Inside a robot's base, a cable harness ends its twist: in front of this point it is wound ±180° as the robot turns, and behind it the leads must lie still. Design the bracket that carries the harness's clamp.

Datum: the midpoint between two M6 threads, 36 mm apart on a level line, in the rear face of a cast boss. The boss is 56 mm wide, runs 24 mm forward from that face and ends 9 mm above the threads. The face is machined down to 9 mm below the threads; under that the casting stands 2 mm proud.

The clamp sits on a level seat 23 mm above the datum. Its two M5 screws are 72 mm apart across the robot, 22 mm forward of the boss's face, with nuts below. The harness runs fore and aft, its centre 24 mm above the seat. Allow 100 N on it in any direction. The box is dry. 400 a year.

The clamp's seat lies above and in front of the face that holds it, so the simplest shape is an angle: an upright plate on the rear of the boss and a shelf folded forward over it. I cut it from 3 mm S235, make one 90° bend and zinc-plate it.

The shelf is 90 mm wide, which leaves 6 mm of metal outside each M5 hole. Its underside passes 11 mm above the boss, and the nuts hang to either side of it. Below the bend the upright tapers to 56 mm, the width of the boss.

The upright is weakest at the M6 holes, where about 56 mm of width remains. A 100 N pull along the harness acts 47 mm higher: 4,700 N mm / 84 mm³ = 56 MPa, well below the 235 MPa yield.

CAD program (build123d, mm):

```python
"""Base bracket. x points forward, y to the left and z up; the brief's datum lies at (-262, -14, 35)."""

import math
from collections import namedtuple
from build123d import *

STOCK = 3
LEAD_IN = 0.5
BACKLASH = 0.04
PRESSURE_ANGLE = 20
DEDENDUM = 1.25
Thread = namedtuple("Thread", "pitch clearance head key counterbore")
METRIC = {3: Thread(0.5, 3.4, 5.5, 2.5, 6.5), 4: Thread(0.7, 4.5, 7, 3, 8), 5: Thread(0.8, 5.5, 8.5, 4, 10), 6: Thread(1, 6.6, 10, 5, 11),
          8: Thread(1.25, 9, 13, 6, 15), 10: Thread(1.5, 11, 16, 8, 18), 12: Thread(1.75, 13.5, 18, 10, 20),
          16: Thread(2, 17.5, 24, 14, 26), 20: Thread(2.5, 22, 30, 17, 33)}
POINT_ANGLE, CUTTER_RADIUS = 140, 10
Flat = namedtuple("Flat", "name at length width over", defaults=(STOCK + 1,))
Seat = namedtuple("Seat", "name at d depth cored fit over boss lead", defaults=(0, False, 0, 0, LEAD_IN))
Drilled = namedtuple("Drilled", "name at d depth counterbore over", defaults=(0, 0))
Tapped = namedtuple("Tapped", "name at size depth through pitch", defaults=(0, 0))
Reamed = namedtuple("Reamed", "name at d depth")
Keyseat = namedtuple("Keyseat", "name at length width depth")
LeadIn = namedtuple("LeadIn", "name at d")
Notch = namedtuple("Notch", "name at length depth", defaults=(1,))  # a home mark: a V-groove along the plane's x
Flats = namedtuple("Flats", "name at across depth")  # a hexagon on the end of a shaft
MitreTeeth = namedtuple("MitreTeeth", "name at gear turn")  # the plane lies at the apex; the first gap stands that share of a pitch from its x
Panel = namedtuple("Panel", "corners holes folds taps windows", defaults=((), (), (), ()))
Fold = namedtuple("Fold", "start end angle panel radius", defaults=(0,))
Sheet = namedtuple("Sheet", "thickness plane panel")
Lobes = namedtuple("Lobes", "circles")  # an outline of overlapping circles (u, v, diameter)


def polar(radius, angle, centre=(0, 0)):
    return centre[0] + radius * math.cos(math.radians(angle)), centre[1] + radius * math.sin(math.radians(angle))


def ring(diameter, count, first=0, centre=(0, 0)):
    return [polar(diameter / 2, first + 360 * k / count, centre) for k in range(count)]


def rectangle(u0, u1, v0, v1, radius=0):
    return [(u0, v0, radius), (u1, v0, radius), (u1, v1, radius), (u0, v1, radius)]


ANCHORAGE_X, ANCHORAGE_Y, ANCHORAGE_TOP = -262, -14, 44  # the boss for the harness's clamp
ANCHORAGE_SCREWS = [(ANCHORAGE_Y + side * 18, ANCHORAGE_TOP - 9) for side in (-1, 1)]
BRACKET_THICK = 3


def holes(spots, d):
    return [(u, v, d) for u, v in spots]


def strip(width, *run, folds=()):
    """Panels of one width in a row. run: a length or (length, holes), then an angle and the next length, and so on."""
    length, bored = run[0] if isinstance(run[0], tuple) else (run[0], ())
    angle, radius = (run[1] if isinstance(run[1], tuple) else (run[1], 0)) if run[1:] else (0, 0)
    corner = 0 if run[1:] else min(5, length / 2)
    onward = [Fold((width / 2, length), (-width / 2, length), angle, strip(width, *run[2:]), radius)] if run[1:] else []
    return Panel([(-width / 2, 0), (width / 2, 0), (width / 2, length, corner), (-width / 2, length, corner)], bored, [*onward, *folds])


BASE_SADDLE_SPAN = 72
SHELF_Z, SHELF_HALF, SHELF_LONG, SHELF_HOLES = ANCHORAGE_TOP + 14, 45, 36, 19
SHELF_BEND_Z = SHELF_Z - 2 * BRACKET_THICK
SHELF_EDGE = [(ANCHORAGE_Y + side * SHELF_HALF, SHELF_BEND_Z) for side in (1, -1)]
BASE_BRACKET = Sheet(BRACKET_THICK, Plane.YZ.offset(ANCHORAGE_X - BRACKET_THICK), Panel(
    [*SHELF_EDGE, (SHELF_EDGE[1][0], ANCHORAGE_TOP + 2), *[(ANCHORAGE_Y + side * 28, ANCHORAGE_TOP - 16, 4) for side in (-1, 1)], (SHELF_EDGE[0][0], ANCHORAGE_TOP + 2)],
    holes(ANCHORAGE_SCREWS, METRIC[6].clearance),
    [Fold(*SHELF_EDGE, 90, strip(2 * SHELF_HALF, (SHELF_LONG, holes([(side * BASE_SADDLE_SPAN / 2, SHELF_HOLES) for side in (-1, 1)], METRIC[5].clearance))))]))


def outline(corners):
    """A face in the XY plane from corners (u, v) or (u, v, radius), or from lobes."""
    if isinstance(corners, Lobes):
        return (Sketch() + [disc(d, (u, v)) for u, v, d in corners.circles]).face()
    points = [Vector(c[0], c[1]) for c in corners]
    if sum(a.cross(b).Z for a, b in zip(points, points[1:] + points[:1])) < 0:
        points, corners = points[::-1], corners[::-1]
    turns = []
    for k, point in enumerate(points):
        back, ahead = (points[k - 1] - point).normalized(), (points[(k + 1) % len(points)] - point).normalized()
        radius, half = sum(corners[k][2:]), math.radians(back.get_angle(ahead)) / 2
        if radius:
            middle = point + (back + ahead).normalized() * (radius / math.sin(half) - radius)
            turns.append((point + back * radius / math.tan(half), middle, point + ahead * radius / math.tan(half)))
        else:
            turns.append((point,))
    edges = []
    for turn, following in zip(turns, turns[1:] + turns[:1]):
        edges += [Edge.make_three_point_arc(*turn)] if len(turn) == 3 else []
        edges += [Edge.make_line(turn[-1], following[0])] if (following[0] - turn[-1]).length > 1e-6 else []
    return Face(Wire(edges))


def disc(diameter, spot=(0, 0)):
    return Face(Wire.make_circle(diameter / 2, Plane((*spot, 0))))


def section(profile):
    """A half section (radius, z) that is revolved about Z."""
    return Plane.XZ * outline(profile)


def prism(face, axis, start, end, taper=0, edge=0):
    """A sketch drawn along X, Y or Z from one level to another, with draft and a round on its far rim."""
    plane = {"X": Plane.YZ.offset(start), "Y": Plane.XZ.offset(-start), "Z": Plane.XY.offset(start)}[axis]
    way = Vector(*[(end - start) * (k == axis) for k in "XYZ"])
    placed = plane * face
    placed = placed if placed.normal_at().dot(way) > 0 else -placed
    solid = Solid.extrude_taper(placed, way, taper) if taper else Solid.extrude(placed, way)
    return solid.fillet(edge, solid.faces().sort_by(Axis((0, 0, 0), way))[-1].edges()) if edge else solid


def lathe(profile):
    """A solid of revolution about Z from (radius, z) points."""
    return Solid.revolve(section([p for p, q in zip(profile, profile[1:] + profile[:1]) if p[:2] != q[:2]]), 360, Axis.Z)


def drill_point(diameter):
    return diameter / 2 / math.tan(math.radians(POINT_ANGLE / 2))


def tap_drill(hole):
    """Pitch, drill and drilled depth of a tapped hole."""
    pitch = hole.pitch or METRIC[hole.size].pitch
    return pitch, round((hole.size - pitch) * 20) / 20, hole.through or hole.depth + 2 * pitch


def hollow(feature):
    """The metal that a feature takes away, below and above the XY plane."""
    f, kind = feature, type(feature)
    if kind is Flat:
        return prism(outline(rectangle(-f.length / 2, f.length / 2, -f.width / 2, f.width / 2, CUTTER_RADIUS + 0.5)), "Z", 0, f.over)
    if kind is Keyseat:
        return prism(outline(rectangle(-f.length / 2, f.length / 2, -f.width / 2, f.width / 2, f.width / 2)), "Z", -f.depth, 1)
    if kind is Flats:
        return prism(Face(disc(2 * f.across).outer_wire(), [hexagon(f.across).outer_wire()]), "Z", -f.depth, 0)
    if kind is MitreTeeth:
        return Rot(180, 0, 0) * Compound(mitre_gaps(f.gear, f.turn))
    if kind is Notch:
        ends = [Pos(side * f.length / 2, 0) * lathe([(0, -f.depth), (f.depth + 1, 1), (0, 1)]) for side in (-1, 1)]
        return prism(outline([(0, -f.depth), (f.depth + 1, 1), (-f.depth - 1, 1)]), "X", -f.length / 2, f.length / 2).fuse(*ends)
    if kind is LeadIn:
        wall = [(f.d / 2 - LEAD_IN, -2 * LEAD_IN), (f.d / 2 + LEAD_IN, 0)]
    elif kind is Seat:
        lead = f.lead * f.fit
        wall = [(f.d / 2, -f.depth), (f.d / 2, -lead), (f.d / 2 + lead, 0), (f.d / 2 + lead, f.over)]
    elif kind is Drilled:
        wall = [(f.d / 2, -f.depth), (f.d / 2, 0), (f.counterbore / 2, 0), (f.counterbore / 2, f.over)] if f.counterbore else [(f.d / 2, -f.depth), (f.d / 2, 0)]
    elif kind is Reamed:
        wall = [(0, -f.depth - 1 - drill_point(f.d)), (f.d / 2 - 0.1, -f.depth - 1), (f.d / 2 - 0.1, -f.depth), (f.d / 2, -f.depth), (f.d / 2, 0)]
    else:
        _, core, deep = tap_drill(f)
        wall = [(0, -deep - drill_point(core)), (core / 2, -deep), (core / 2, -f.depth), (f.size / 2, -f.depth), (f.size / 2, 0)][(deep == f.depth) * 2:]
    middle = f.boss / 2 if kind is Seat else 0
    return lathe([(middle, wall[0][1]), *wall, (middle, wall[-1][1])])


def machine(features):
    """Cuts faces, seats and holes into the piece that is being built."""
    tools = [plane.location * tool for feature in features for tool in [hollow(feature)] for plane in feature.at]
    if tools:
        add(tools, mode=Mode.SUBTRACT)


def mitre_flank(g, count=7):
    """One side of the tooth gap on +X, from the root to above the tip: points at z = 1 on the rays from the apex. The flank is a spherical involute with a straight foot."""
    pitch, reach = math.pi / 4, g.module * g.count / math.sqrt(2)
    base = math.asin(math.sin(pitch) * math.cos(math.radians(PRESSURE_ANGLE)))
    root, top = (pitch + math.atan(height * g.module / reach) for height in (-DEDENDUM, 1.1))
    involute = lambda cone: math.acos(math.cos(cone) / math.cos(base)) / math.sin(base) - math.acos(math.tan(base) / math.tan(cone))
    half_gap = lambda cone: (math.pi * g.module / 2 + BACKLASH) / (g.module * g.count) + involute(cone) - involute(pitch)
    cones = [base + (top - base) * (k / (count - 1)) ** 1.5 for k in range(count)]
    flank = [Vector(*polar(math.tan(cone), math.degrees(half_gap(cone))), 1) for cone in cones]
    return [Vector(math.tan(root), flank[0].Y * math.cos(base) / math.cos(root), 1), *flank]


def mitre_gaps(g, turn):
    """What the cutter takes away; the first gap stands that share of a pitch from +X."""
    heel, left = g.module * g.count / 2, mitre_flank(g)
    right = [Vector(p.X, -p.Y, 1) for p in left]
    straight = [Edge.make_line(*ends) for ends in (left[:2], right[:2], (left[0], right[0]), (left[-1], right[-1]))]
    rim = Wire([*straight, Edge.make_spline(left[1:]), Edge.make_spline(right[1:])])
    gap = Solid.make_loft([scale(rim, z, about=(0, 0, 0), mode=Mode.PRIVATE).wire() for z in (heel / 2, heel + 1.2 * g.module)], ruled=True)
    return [Rot(0, 0, 360 * (k + turn) / g.count) * gap for k in range(g.count)]


def hexagon(across):
    return outline(ring(across / math.cos(math.pi / 6), 6))


def fold_frame(fold):
    """Where a fold's panel would start if it were not bent: v points away from the parent."""
    start, end = Vector(*fold.start[:2]), Vector(*fold.end[:2])
    return Plane((start + end) / 2, x_dir=start - end).location


def panel_face(panel):
    cuts = [disc(d, (u, v)) for u, v, d in panel.holes] + [outline(window) for window in panel.windows]
    return Face(outline(panel.corners).outer_wire(), [cut.outer_wire() for cut in cuts])


def panels(sheet):
    """Each panel of a bent sheet with its place, and each bend as a solid."""
    t, flats, bends = sheet.thickness, [(sheet.panel, sheet.plane.location)], []
    for panel, place in flats:
        for fold in panel.folds:
            radius, width, edge = fold.radius or t, math.dist(fold.start[:2], fold.end[:2]), place * fold_frame(fold)
            centre = t + radius if fold.angle > 0 else -radius
            cut = Plane.XZ * outline(rectangle(-width / 2, width / 2, 0, t))
            bends.append(edge * Solid.revolve(cut, abs(fold.angle), Axis((0, 0, centre), (fold.angle, 0, 0))))
            flats.append((fold.panel, edge * Pos(0, 0, centre) * Rot(fold.angle, 0, 0) * Pos(0, 0, -centre)))
    return flats, bends


def sheet_threads(sheet):
    t = sheet.thickness
    return [Tapped("thread", [Plane(place * Pos(u, v, t))], size, t, t) for panel, place in panels(sheet)[0] for u, v, size in panel.taps]


sheet = BASE_BRACKET
features = ()

flats, bends = panels(sheet)
with BuildPart() as piece:
    for panel, place in flats:
        extrude(place * panel_face(panel), sheet.thickness, dir=Plane(place).z_dir)
    for bend in bends:
        add(bend)
    machine([*sheet_threads(sheet), *features])

result = piece.part
```
